This piece turns a screw's rotation into the pull that closes a prosthetic hand; 100 a year. Zero lies on the screw's axis, x toward the wrist, y toward the thumb, z up. The crosshead that it moves has a flat rear face at x = 12, from which a 4 mm guide pin stands out 17 mm at y 0, z -5.8. The steel screw is M4 x 0.5. With the hand open its tip is at x = 26.5; with it shut, its shoulder is at 39.9. A lever 3 mm thick, at y = 6, pulls the crosshead with 550 N. It turns 17 degrees on a 3 mm pin, 8 mm long, at x 15.5, z 0, and needs a flat stop at z = 3.5. Its 4.5 mm spring, at x = 23.5, pushes up at z = 8. Plates lie at z = ±9.5, with grooves 4 wide and 1 deep on y = 0 that end at x = 22 when shut. A 2 x 2 mm magnet rides at x = 19, top at z = 10.4.

It slides on a steel screw under 550 N, so I choose phosphor bronze, milled from bar. The thread sits only in the tail, from x = 26 to 38. There it keeps at least 11 mm of engagement when open and stays 1.9 mm off the shoulder when shut. Over 22 turns that is 550 / (22 x 3.1) = 8 MPa. In front of it the bore is relieved to 4.2 mm.

Fins 3.9 mm wide reach into both grooves, keep the nut from turning and meet the groove's end at x = 22. The upper fin holds the magnet. The flat front at x = 12 pushes the crosshead open. Below the screw a 4.04 mm bore runs on the guide pin. The lever moves in a 3.2 mm slot whose roof at z = 3.5 is its stop, and a 4.8 mm pocket above seats the spring. The lever's pin is pressed in flush with the side at y = 10.6. Its hole breaks into the screw's bore, and the pin ends at y = 2.6, 0.6 mm off the screw, so a longer pin would jam it.

CAD program (build123d, mm):

```python
"""Nut. Tapped M4 x 0.5 at its tail. It carries the lever and the magnet, and its own fins keep it from turning and stop it 1.9 short of the screw's shoulder."""

import math
from build123d import *

EYE = "eye"  # marks a circle that an outline passes round
DOWN = (Align.CENTER, Align.CENTER, Align.MAX)
PLAY, PRESS = 0.04, 0.02  # off a running shaft, onto a pressed one
END_PLAY, LEAD_IN = 0.1, 0.3
DRILL_POINT = 140
GAP = 19
INSIDE = GAP / 2
PIN_D = 3
PIN_HOLE = PIN_D - PRESS
SAW_D = 25
HEAD_BACK = 12
CHEEK_Y = 10.6
SPINE_W = 7
SPINE_TOP = 9
FIN_W = 4
FIN_TO = 22
FIN_GAP = 1
GROOVE_DEPTH = 1
GUIDE_D = 4
GUIDE_Z = -5.8
NUT_H, NUT_STEP, NUT_TO, NUT_THREAD, NUT_RELIEF = 7, 27.5, 38, 12, 4.2
MAGNET_D, MAGNET_HOLE, MAGNET_X = 2, 2.05, 19  # its south pole looks up, toward +z
LATCH_X = 15.5
LATCH_Y = 6
LEVER_SLOT = 3.2
SPRING_AT, SPRING_BORE = (8, -3), 4.8
SPRING_FITTED = 11
SCREW_D = 4


def outline(*marks):
    """A face of lines and arcs, anticlockwise. A mark is a corner (x, y, radius) or an eye (x, y, radius, EYE)."""
    lines, edges = [], []
    for a, b in zip(marks, marks[1:] + marks[:1]):
        ra, rb, span = a[2] * (EYE in a), b[2] * (EYE in b), Vector(b[:2]) - Vector(a[:2])
        way = span.normalized().rotate(Axis.Z, math.degrees(math.asin((ra - rb) / span.length)))
        out = Vector(way.Y, -way.X)
        lines.append([Vector(a[:2]) + out * ra, Vector(b[:2]) + out * rb, way])
    for i, mark in enumerate(marks):
        if EYE not in mark:
            cut = mark[2] * math.tan(math.radians(lines[i - 1][2].get_angle(lines[i][2])) / 2)
            lines[i - 1][1] -= lines[i - 1][2] * cut
            lines[i][0] += lines[i][2] * cut
    for i, (start, end, _) in enumerate(lines):
        if (start - lines[i - 1][1]).length > 1e-6:
            edges.append(Edge.make_tangent_arc(lines[i - 1][1], lines[i - 1][2], start))
        edges.append(Edge.make_line(start, end))
    return Face(Wire(edges))


def half_section(contour):
    return Face(Wire.make_polygon([(d / 2, 0, z) for d, z in contour]))


def drill(d, depth, mouth=0, thread=None):
    """Drills down from the current locations, to depth at full diameter. mouth: the countersink's diameter; thread: (size, depth) tapped in it."""
    size, tapped = thread or (d, depth)
    point = d / 2 / math.tan(math.radians(DRILL_POINT / 2))
    top = [(mouth, 0), (size, (size - mouth) / 2)] if mouth else [(size, 0)]
    step = [(size, -tapped), (d, -tapped)] if tapped < depth else []
    add(Solid.revolve(half_section([(0, 0), *top, *step, (d if step else size, -depth), (0, -depth - point)]), 360, Axis.Z), mode=Mode.SUBTRACT)


def tap_through(size, depth):
    drill(size, depth, size + LEAD_IN)


def seat(d, depth, edge=LEAD_IN):
    """A flat-bottomed bore with a lead-in, down from the current locations."""
    add(Solid.revolve(half_section([(0, 0), (d + 2 * edge, 0), (d, -edge), (d, -depth), (0, -depth)]), 360, Axis.Z), mode=Mode.SUBTRACT)


def on_side(side, z, *points):
    """Locations on the face at side * z, looking into it."""
    return Locations(*(Location((x, y, side * z), (0 if side > 0 else 180, 0, 0)) for x, y in points))


def on_end(side, x, *points):
    """Locations at (y, z) on the face at x, which looks toward side."""
    return Locations(*(Location((x, y, z), (0, 90 * side, 0)) for y, z in points))


FIN_TOP = INSIDE + GROOVE_DEPTH - END_PLAY
FIN_HALF = (FIN_W - END_PLAY) / 2
NUT_OUTLINE = ((HEAD_BACK, -SPINE_W / 2, 1), (NUT_TO, -SPINE_W / 2, 0.5), (NUT_TO, SPINE_W / 2, 0.5), (NUT_STEP, SPINE_W / 2, 3.5), (NUT_STEP, CHEEK_Y, 1), (HEAD_BACK, CHEEK_Y, 1))
GUIDE_BORE = GUIDE_D + PLAY
ROOF = NUT_H / 2


def block(x0, x1, y0, y1):
    return outline((x0, y0, 1), (x1, y0, 1), (x1, y1, 1), (x0, y1, 1))


def slot(x0, x1, y, width):
    return outline((x0 + width / 2, y, width / 2, EYE), (x1 - width / 2, y, width / 2, EYE))


NUT_FIN = (HEAD_BACK + FIN_GAP / 2, FIN_TO, 0, 2 * FIN_HALF)
NUT_SPINE = (HEAD_BACK, NUT_STEP, -SPINE_W / 2, SPINE_W / 2)
NUT_CROWN = (HEAD_BACK, NUT_STEP, -SPINE_W / 2, CHEEK_Y)
SPRING_X, SPRING_SEAT = LATCH_X + SPRING_AT[0], SPRING_AT[1] + SPRING_FITTED


def on_cheek(x, z):
    """A location on the nut's cheek, its side at y = CHEEK_Y, looking into it."""
    return Location((x, CHEEK_Y, z), (-90, 0, 0))


with BuildPart() as nut:
    extrude(outline(*NUT_OUTLINE), amount=NUT_H / 2, both=True)
    extrude(block(*NUT_CROWN), amount=SPINE_TOP)
    extrude(block(*NUT_SPINE), amount=-SPINE_TOP)
    extrude(slot(*NUT_FIN), amount=FIN_TOP, both=True)
    with on_side(1, FIN_TOP, (MAGNET_X, 0)):
        drill(MAGNET_HOLE, MAGNET_D)
    with Locations((SPRING_X, LATCH_Y, SPRING_SEAT)):
        Cylinder(SPRING_BORE / 2, GAP, align=DOWN, mode=Mode.SUBTRACT)
    with Locations((HEAD_BACK, LATCH_Y, ROOF)):
        Box(SAW_D, LEVER_SLOT, SAW_D, align=(Align.MIN, Align.CENTER, Align.MAX), mode=Mode.SUBTRACT)
    with Locations(on_cheek(LATCH_X, 0)):
        drill(PIN_HOLE, CHEEK_Y, PIN_HOLE + 2 * LEAD_IN)
    with on_end(-1, HEAD_BACK, (0, GUIDE_Z)):
        seat(GUIDE_BORE, NUT_STEP - HEAD_BACK)
    with on_end(-1, HEAD_BACK, (0, 0)):
        drill(NUT_RELIEF, NUT_TO - NUT_THREAD - HEAD_BACK)
    with on_end(1, NUT_TO, (0, 0)):
        tap_through(SCREW_D, NUT_THREAD)

result = nut.part
```
